This toothed pulley drives the second belt stage of a robot's roll axis. It must turn a 76-tooth pulley 3.17 times slower through a 15 mm wide 3GT belt, and passes 3.5 N m at peak, in both directions. It sits on an 11 mm shaft with a 4 mm key. Heights count downward from the face of the bearing's inner ring, which is 17.1 mm across. The belt runs from 5.5 to 20.5 mm, and a larger wheel's face lies at 23 mm. A nut on the shaft presses wheel, pulley and inner ring together. Two guide rings of 19.5 mm bore, 1.5 mm thick, go on beside the belt. 500 a year.

A ratio of 3.17 to 76 teeth means 24 teeth. At peak the belt pulls with 3.5 / 0.01146 = 305 N. The pulley is turned from toothed 6061-T6 bar, so no tooth has to be cut.

The teeth are 17 mm long, 1 mm more than the belt on each side. Beyond them are 19.54 mm seats for the guide rings. They lie just below the tooth roots, so they are fully round. A 16.5 mm hub, 3 mm long, touches only the inner ring. The total of 23 mm fills the space between wheel and bearing, and the nut's clamping keeps the key's play out of the drive. For that reason there is no set screw. The keyway leaves 2.4 mm under the tooth roots, but only 0.7 mm in the hub, which is there just to be pressed on.

CAD program (CadQuery, mm):

```python
"""Idler pinion."""

import math
import cadquery as cq

KEY_DEPTH = {4: (2.5, 1.8)}  # DIN 6885: in the shaft, in the hub
KEY_PLAY = 0.04  # a hub's keyway is D10 (0.03 to 0.078 over) and its key h9 (0 to 0.03 under), as in DIN 6885
BELT_PITCH = 3
PITCH_LINE = 0.38
GROOVE_DEPTH, GROOVE_CROWN, GROOVE_SHIFT, GROOVE_MOUTH = 1.14, 0.85, 0.61, 0.25  # 3GT: depth, radius of the crown, offset of the flanks' centres, radius at the mouth
TEETH, BOTTOM, TOP = 24, 252.5, 269.5
PULLEY_BORE = 11
FLANGE_T = 1.5
PRESS = 0.04
FLANGE_BORE = 19.5
IDLER_BEARING_Z = (274, 296)
HUB, HUB_L = 16.5, IDLER_BEARING_Z[0] - TOP - FLANGE_T  # it bears on the inner ring


def towards(centre, radius, point):
    """The point of a circle that lies in the direction of another point."""
    return centre + (point - centre).normalized() * radius


def turned(point, degrees):
    c, s = math.cos(math.radians(degrees)), math.sin(math.radians(degrees))
    return (c * point.x - s * point.y, s * point.x + c * point.y)


def pulley_section(tip):
    """The bar that a pulley is made from, with the 3GT groove."""
    flank = GROOVE_CROWN + math.hypot(GROOVE_SHIFT, GROOVE_DEPTH - GROOVE_CROWN)
    crown_centre = cq.Vector(tip - GROOVE_DEPTH + GROOVE_CROWN, 0)
    flank_centre = cq.Vector(tip, -GROOVE_SHIFT)

    # the mouth's rounding touches the tip circle from inside and the flank from outside
    d, r = flank_centre.Length, tip - GROOVE_MOUTH
    angle = math.acos((d**2 + r**2 - (flank + GROOVE_MOUTH) ** 2) / (2 * d * r)) - math.atan2(GROOVE_SHIFT, tip)
    mouth_centre = cq.Vector(r * math.cos(angle), r * math.sin(angle))

    crown_end = towards(flank_centre, flank, crown_centre)
    flank_end = towards(flank_centre, flank, mouth_centre)
    mouth_end = mouth_centre.normalized() * tip
    half = [
        crown_end,
        towards(flank_centre, flank, (crown_end + flank_end) * 0.5),
        flank_end,
        towards(mouth_centre, GROOVE_MOUTH, (flank_end + mouth_end) * 0.5),
        mouth_end,
    ]
    land = math.pi / TEETH
    groove = [
        *[cq.Vector(p.x, -p.y) for p in reversed(half)],
        cq.Vector(tip - GROOVE_DEPTH, 0),
        *half,
        cq.Vector(tip * math.cos(land), tip * math.sin(land)),
    ]

    points = [turned(p, 360 * k / TEETH) for k in range(TEETH) for p in groove]
    points.append(points[0])
    section = cq.Workplane("XY").moveTo(*points[0])
    for middle, end in zip(points[1::2], points[2::2]):
        section = section.threePointArc(middle, end)
    return section.close()


tip_d = round(TEETH * BELT_PITCH / math.pi - 2 * PITCH_LINE, 2)
seat = FLANGE_BORE + PRESS
width = TOP - BOTTOM
length = width + 2 * FLANGE_T + HUB_L

# the teeth start at z = 0
teeth = pulley_section(tip_d / 2).extrude(width)

# flange seats and hub
wheel = (
    cq.Workplane("XZ")
    .polyline([
        (0, -FLANGE_T),
        (seat / 2 - 0.3, -FLANGE_T),
        (seat / 2, 0.3 - FLANGE_T),
        (seat / 2, width + FLANGE_T - 0.3),
        (seat / 2 - 0.3, width + FLANGE_T),
        (HUB / 2, width + FLANGE_T),
        (HUB / 2, width + FLANGE_T + HUB_L),
        (0, width + FLANGE_T + HUB_L),
    ])
    .close()
    .revolve(360, (0, 0), (0, 1))
    .union(teeth)
)

end = cq.Workplane("XY", origin=(0, 0, -FLANGE_T))
bore = end.circle(PULLEY_BORE / 2).extrude(length)
keyway = end.box(PULLEY_BORE / 2 + KEY_DEPTH[4][1], 4 + KEY_PLAY, length, centered=(False, True, False))

result = wheel.cut(bore).cut(keyway)
```
